In a surge arrester, a varistor that wears out begins to leak and heat up. Its front terminal, to be designed here, must bring that heat to a fusible joint and carry the surge current.

- Varistor: zinc oxide, 34 x 44 x 5 mm, with silvered faces. The opposite pole's conductor crosses the back from one long edge to the other, and up to 1.5 kV stands between the two.
- A plastic deck 1.5 mm thick lies on the terminal's front. It has a 9 mm square opening, centred 8.5 mm from the varistor's middle along the long axis.
- A spring leaf, 8 mm wide, is soldered to the terminal in that opening, its underside level with the deck's front. It pulls away with 7 N and is pushed sideways with 6 N.
- Once the leaf has gone, a shutter slides across 0.1 mm above the deck. Nothing may stand in its way.
- Surge 7.5 kA, 10/350 µs; cabinet air up to 40 °C.
- 90,000 are needed yearly.

Copper spreads heat from a hot spot in the disc, so the terminal is a 30 x 40 mm plate of 0.8 mm copper ETP, soldered to the silvered face. It stops 2 mm short of the varistor's edge, which leaves 2 + 5 = 7 mm of surface to the pole behind.

An embossed tab reaches through the deck to the leaf. It rises 1.4 mm, so with 0.1 mm of solder the leaf lies level with the deck, and the bare tab stays below the shutter. Its top is 6 mm across and its 45° sides end at 8.8 mm, inside the 9 mm opening.

Copper shrinks more than the ceramic after soldering: over 30 mm and 200 K, by about 30 x 0.000011 x 200 = 0.07 mm. Two slots, 28 x 1.5 mm, divide the plate across its width and ease that pull. A 3 mm hole away from the tab lets flux out.

All of it is flat press work: pierce, emboss, slot and blank, then tin for soldering.

CAD program (CadQuery, mm):

```python
"""Trip electrode. Its embossed tab meets the leaf in the deck's opening, under the shutter's path."""

import cadquery as cq

RIB = 1.5
VARISTOR_Y = 50
VARISTOR_R = 4
ELECTRODE, ELECTRODE_T, TAB_D, TAB_Y, VENT_D, VENT_Y, RELIEF, RELIEF_X = (30, 40), 0.8, 6, 58.5, 3, 8, (28, 1.5), 8
SOLDER = 0.1
TAB_H = RIB - SOLDER

electrode = (
    cq.Workplane("XY")
    .box(*ELECTRODE, ELECTRODE_T, centered=(True, True, False))
    .edges("|Z")
    .fillet(VARISTOR_R / 2)
    .pushPoints([(0, VENT_Y)])  # lets the flux out
    .circle(VENT_D / 2)
    .cutThruAll()
    .pushPoints([(RELIEF_X, 0), (-RELIEF_X, 0)])  # ease the copper's pull on the ceramic
    .slot2D(*RELIEF, angle=90)
    .cutThruAll()
)

tab = cq.Workplane(
    obj=cq.Solid.makeCone(TAB_D / 2 + TAB_H, TAB_D / 2, TAB_H, pnt=cq.Vector(0, VARISTOR_Y - TAB_Y, 0))
)

result = electrode.union(tab.translate((0, 0, ELECTRODE_T))).cut(tab)
```
